- Brings filtered air from two filters to three outlet slots over a robot's work area.
- Datum: the front face of the partition that carries the filters, on the machine's centreline, at the filters' mid height.
- Two openings in the partition, each 114 x 74 mm, at x = ±75. The partition is flat out to x = ±221.
- The slots are in a bulkhead whose back is 119.5 mm in front. Each is 112 x 7 mm; they are 133 mm apart and lie 25 mm below the datum.
- A soft foam frame, 10 mm thick when free, seals against the bulkhead and should be squeezed to about 7.
- A motor travels from side to side underneath; its top is 62.8 mm below the datum.
- Slight overpressure from a small fan. Small leaks of filtered air are harmless.
- 300 per year.

Because small leaks after the filters only blow clean air outward, the box needs no welded or sealed corners. I laser-cut one blank of 1.52 mm 5052-H32 and fold it: ears first, then top and bottom, then the sides. The corners close to 0.3 mm.

The box is 406 mm wide and 114 mm high. Its underside is 57 mm below the datum, 5.8 mm over the moving motor. Inside, it covers both filter openings and lets their air spread before it reaches the slots.

It is 112.5 mm deep, which leaves 7 mm for the foam. The front has one window, 381 by 26 mm. The three slots span 378 mm, so one window serves them all, and enough flat metal remains round it for the foam to seal on.

An ear on each side, 17 mm wide, lies flat on the partition with two M4 holes.

The model, in build123d:

```python
"""Air box. Leads the filtered air to the bulkhead's slots. Its front face is y = 0, y runs back and z up; the brief's datum is at (0, 112.5, 360)."""

from build123d import *

ADD = Mode.ADD
CUT = Mode.SUBTRACT
BACK = (0, 1, 0)
SIDES = (-1, 1)
SHEET = 1.52
CLEAR = {2: 2.4, 2.5: 2.9, 3: 3.4, 4: 4.5, 5: 5.5, 6: 6.6}
PARTITION_Y = 195
SLOT_Z = 335
AIR_HALF = 203
AIR_H = 114
AIR_Y = 82.5
AIR_WINDOW = (381, 26)
GASKET_W = 9
FAN_COVER_HALF = 143
BLOWER_Z = 360


def square(a, b, across, along=None):
    """Four points of a screw pattern about (a, b)."""
    return [(a + i * across / 2, b + j * (along or across) / 2) for i in SIDES for j in SIDES]


def at_y(y, points):
    return [(x, y, z) for x, z in points]


AIR_BOX_SCREWS, FAN_COVER_SCREWS = (square(0, BLOWER_Z, 2 * half + 20, 70) for half in (AIR_HALF, FAN_COVER_HALF))
GASKET_WINDOW, GASKET_OUTLINE = ([(i * (AIR_WINDOW[0] / 2 + rim), SLOT_Z + j * (AIR_WINDOW[1] / 2 + rim), 4) for i, j in ((-1, -1), (1, -1), (1, 1), (-1, 1))] for rim in (0, GASKET_W))


def facing(at, way, x_dir=None):
    """The place at a point whose own z runs along way."""
    return Plane(origin=at, z_dir=way, x_dir=x_dir).location


def across(y):
    """A sketch plane in x and z; extrusions from it run forward."""
    return Plane.XZ.offset(-y)


def outline(points, mode=ADD):
    """A closed outline in the open sketch; a third number rounds that corner."""
    face = Face(Wire.make_polygon([p[:2] for p in points]))
    for p in points:
        if len(p) > 2 and p[2]:
            face = face.fillet_2d(p[2], [face.vertices().sort_by_distance(p[:2])[0]])
    add(face if face.normal_at().Z > 0 else -face, mode=mode)


def folded(line, t, r=None):
    """The section of a bent sheet in the open sketch: the metal lies to the left of the line, and bends have the inside radius r."""
    r, line = r or t, [Vector(*p) for p in line]
    ways = [(b - a).normalized() for a, b in zip(line, line[1:])]
    near, far = [], []
    for p, a, b in zip(line, ways[:1] + ways, ways + ways[-1:]):
        turn, q = a.cross(b).Z, p + Vector(-a.Y - b.Y, a.X + b.X) * (t / (1 + a.dot(b)))
        radii = (0, 0) if abs(turn) < 1e-9 else (r + t, r) if turn > 0 else (r, r + t)
        near.append((p.X, p.Y, radii[0]))
        far.append((q.X, q.Y, radii[1]))
    outline(near + far[::-1])


def brick(x, y, z, mode=ADD):
    """A block between three spans."""
    with Locations((min(x), min(y), min(z))):
        Box(abs(x[1] - x[0]), abs(y[1] - y[0]), abs(z[1] - z[0]), align=Align.MIN, mode=mode)


def pegs(points, way, d, length, mode=ADD):
    """Cylinders that stand on the points and run along way."""
    with Locations(*[facing(p, way) for p in points]):
        Cylinder(d / 2, length, align=(Align.CENTER, Align.CENTER, Align.MIN), mode=mode)


def drilled(points, face, d, depth):
    """Holes into the face that looks along `face`."""
    pegs(points, -Vector(face), d, depth, CUT)


def tray(half, depth, screws):
    """A folded box with its floor at y = 0; its two ears bear on the partition, and its corners close to 0.3."""
    relief, low, high = 2 * SHEET + 0.3, BLOWER_Z - AIR_H / 2, BLOWER_Z + AIR_H / 2
    with BuildSketch(Plane.XY.offset(BLOWER_Z)) as plan:
        side = [(half, 0), (half, depth - SHEET), (half + 17, depth - SHEET)]
        folded([(-x, y) for x, y in side[::-1]] + side, SHEET)
    extrude(plan.sketch, amount=AIR_H / 2 - relief, both=True)
    with BuildSketch(Plane.YZ) as section:
        folded([(depth - 0.3, high), (0, high), (0, low), (depth - 0.3, low)], SHEET)
    extrude(section.sketch, amount=half - relief, both=True)
    for s in SIDES:
        brick((s * half, s * (half - SHEET)), (relief, depth - relief), (low + SHEET + 0.3, high - SHEET - 0.3))
    for z in (low, high - SHEET):
        brick((-half, half), (relief, depth - 0.3), (z, z + SHEET))
    drilled(at_y(depth, screws), BACK, CLEAR[4], SHEET)


with BuildPart() as part:
    tray(AIR_HALF, PARTITION_Y - AIR_Y, AIR_BOX_SCREWS)
    with BuildSketch(across(SHEET)):
        outline(GASKET_WINDOW)
    extrude(amount=SHEET, mode=CUT)

result = part.part
```
